We need a cross-member for a refrigerator shelf in a caravan. Two of them carry the deck, and only their ends touch the cabinet. Measure from the member's middle.

- **Cabinet:** the walls are at ±215 mm. Level grooves, 7.2 mm high, run on to ±230 mm. The ends slide along these grooves whenever the shelf is taken out. Free play up and down may be 1 mm at most.
- **Deck:** 18 mild-steel wires, 2.8 mm thick, lie square across the top at a 23 mm pitch, the outermost at ±195.5 mm. Each must be fixed to the member.
- **Load:** 25 N down, spread over the wires, with at most 3 mm of sag; 37.5 N on bumps. Braking adds up to 50 N horizontally, at worst at the middle. Nothing may bend for good.

It lives in condensation and spilt food. We make 100,000 a year.

The groove and the braking load settle the diameter between them. A 6.5 mm round rod leaves 0.7 mm of play; 6 mm would leave 1.2 mm. With 50 N at the middle and the rod borne at its tips, the moment is 50 × 458 / 4 = 5,730 Nmm, or 212 MPa. A bump's 37.5 N adds 91 MPa at right angles, which makes 231 MPa together, under the 235 MPa yield of mild steel S235. Sag under the 25 N is 1.9 mm.

Mild steel also suits resistance welding to the wires, a whole row at a time. The rod therefore stays bare until the shelf is welded, and is then zinc plated and lacquered.

A length of 458 mm leaves 2 mm of side play between the groove bottoms. The rod is straightened and cut from coil. Both ends get the same 0.8 mm chamfer at 45 degrees, so that no sharp corner scrapes the groove and the rod can go into the jig either way round.

CAD program (OpenSCAD, mm):

```openscad
// Support rod.

$fn = 96;

rod_d = 6.5;
rod_chamfer = 0.8;
support_length = 458; // both ends bear in the grooves of the cabinet's walls

module rod(length) {
    rotate([90, 0, 0])
        rotate_extrude()
            polygon([
                [0, -length / 2],
                [rod_d / 2 - rod_chamfer, -length / 2],
                [rod_d / 2, -length / 2 + rod_chamfer],
                [rod_d / 2, length / 2 - rod_chamfer],
                [rod_d / 2 - rod_chamfer, length / 2],
                [0, length / 2]
            ]);
}

rod(support_length);
```
